A wire guard over a glowing gas burner needs a stiff support along each long edge. The need is 10,000 supports a year.

Datum: the middle of a line of four posts, x along the line.
- Posts at x = ±75 and ±225, with flat tops 10 mm across in one plane. Each takes a screw from above whose shoulder is 5.5 mm across and 1.2 mm high, under an 8.5 mm head.
- The woven wire cloth, 1.6 mm thick, runs from x = -233 to +263. Its edge lies under the support, 3 mm outside the posts' line, and its cross wires are to be joined to the support. The edge is notched to clear the posts, and the cloth's top is level with theirs.
- The glowing face begins 12 mm inside the line and must not be covered.
- The support may run 550 K above cold, the iron under the posts 150 K. It must grow freely.
- It has to stay straight when a hook falls on the cloth.

This is a long, hot strip that must stay straight and still slide. It is stamped from 1 mm stainless 304, which can be resistance-welded to the wire cloth. At 536 mm it covers the cloth's full length.

The strip is 16 mm wide, centred on the posts, so its inner edge stops 4 mm short of the glowing face. The outer edge is bent up to 6 mm. That lip makes the strip some thirty times stiffer in bending than a flat one, and it leaves the underside flat for the weld.

At the outer posts the strip outgrows the iron by 225 x (18 x 550 - 11 x 150) x 10⁻⁶ = 1.9 mm. The slots allow 3 mm outward, with 0.5 mm free at each side of the shoulder. The sheet is 0.2 mm thinner than the shoulder is high, so the screws can't clamp it. Cut edges are broken by 0.2 mm.

The model, in CadQuery:

```python
"""Screen rail."""

from math import copysign
import cadquery as cq

RAIL_SCREW_X = (-225, -75, 75, 225)
SHEET, BEND_R = 1, 1
EDGE_BREAK = 0.2  # brushed on the cut edges
RAIL_L, RAIL_W, RAIL_LIP = 536, 16, 6
GROWTH, SLOT_W = 3, 6.5  # the slots let the rail grow 3 at each end and 0.5 at each side


def slots(screws):
    """Middles of the slots, which reach from each screw toward the middle of the rail."""
    return [(x - copysign(GROWTH / 2, x), y) for x, y in screws]


def is_cut_edge(edge):
    """Where the cut faces of the rail meet its two sides."""
    middle = edge.Center()
    across = abs(edge.Length() - SHEET) < 0.001
    along_bend = abs(edge.Length() - RAIL_L) < 0.001 and middle.y > 0 and middle.z < RAIL_LIP / 2
    return not across and not along_bend


y = RAIL_W / 2
bend = BEND_R + SHEET  # outer radius
rail = (
    cq.Workplane("YZ")
    .workplane(offset=-RAIL_L / 2)
    .moveTo(-y, 0)
    .lineTo(y - bend, 0)
    .tangentArcPoint((y, bend), relative=False)
    .lineTo(y, RAIL_LIP)
    .lineTo(y - SHEET, RAIL_LIP)
    .lineTo(y - SHEET, bend)
    .tangentArcPoint((y - bend, SHEET), relative=False)
    .lineTo(-y, SHEET)
    .close()
    .extrude(RAIL_L)
)
rail = rail.cut(
    cq.Workplane("XY")
    .pushPoints(slots([(x, 0) for x in RAIL_SCREW_X]))
    .slot2D(GROWTH + SLOT_W, SLOT_W)
    .extrude(SHEET)
)
rail = rail.edges().filter(is_cut_edge).chamfer(EDGE_BREAK)

result = rail
```
